Where a robot's arm turns on its shoulder gear, chips and fingers must be kept from the gear's bolt ring and from the gap beside it. Measured from the gear's mounting face along its axis, the fixed gear flange is 430 across and ends at 30, with two M6 threads in its rim, 15 from the face and 22.5° either side of a common line; the turning arm begins at 60, with a round rim from radius 188 to 204. Fixed stop blocks stand outside it from radius 220 and a lug on the arm sweeps past at radius 222; the cover carries no load, works in dry dust, and is needed 200 times a year.

Between the flange at radius 215 and the stop blocks at 220 there are 5 mm, so only thin sheet fits. I take 1.52 mm DC01, laser-cut as a strip with its holes and rolled to an inner radius of 215.1. Its outside lies at 216.6, and the button heads of M6 screws stay just inside 220.

The strip is 57 wide, from 1 to 58. It sits on the 30 wide flange and reaches over the gap, and stops 2 short of the turning arm. The strip alone wouldn't keep chips and fingers out: the arm's rim ends at radius 204 and the band's inside is at 215.1, which would leave an opening 11 wide all round. So a flat ring of the same sheet, from radius 196 out to the band and slit like it, is welded inside its free edge and flush with it at 58. The ring covers the arm's rim by 8. With it the band can't be opened round the gear, so it is slid on along the axis before the arm. The slit, 3.8 wide, would still let chips in, so it is filled with silicone once the band is screwed on, and only the 2 stay open.

The band stays open at the slit, its ends not welded together. The gap of 1°, about 3.8 mm, takes up errors in the flange and in the rolling. It lies midway between the two screws, so that each end is held down close by. The holes are 6.6.

CAD program (FreeCAD, mm):

```python
"""Shoulder band."""

import math

import FreeCAD as App
import Part
from FreeCAD import Vector


def polar(radius, angle):
    return radius * math.cos(math.radians(angle)), radius * math.sin(math.radians(angle))


MAIN_REDUCER_FLANGE_D = 430
SHEET = 1.52
BAND_WIDTH, BAND_GAP, BAND_SCREW_Z, BAND_SCREW_ANGLES = 57, 1, 15, (22.5, 337.5)
BAND_R = MAIN_REDUCER_FLANGE_D / 2 + 0.1
BAND_RING_R = 196  # the inside of the flat ring that is welded into the free edge; the arm's rim, which it covers, ends at 204

BAND_HOLES = [
    Part.makeCylinder(6.6 / 2, SHEET + 2, Vector(*polar(BAND_R - 1, a), BAND_SCREW_Z), Vector(*polar(1, a), 0))
    for a in BAND_SCREW_ANGLES
]

top, under = 1 + BAND_WIDTH, 1 + BAND_WIDTH - SHEET  # the two faces of the ring
section = [(BAND_R, 1), (BAND_R + SHEET, 1), (BAND_R + SHEET, top), (BAND_RING_R, top), (BAND_RING_R, under), (BAND_R, under)]
points = [Vector(r, 0, z) for r, z in section]
profile = Part.Face(Part.makePolygon(points + points[:1]))
profile.rotate(Vector(0, 0, 0), Vector(0, 0, 1), BAND_GAP / 2)
band = profile.revolve(Vector(0, 0, 0), Vector(0, 0, 1), 360 - BAND_GAP)
band = band.cut(BAND_HOLES)

result = band
Part.show(result)
```
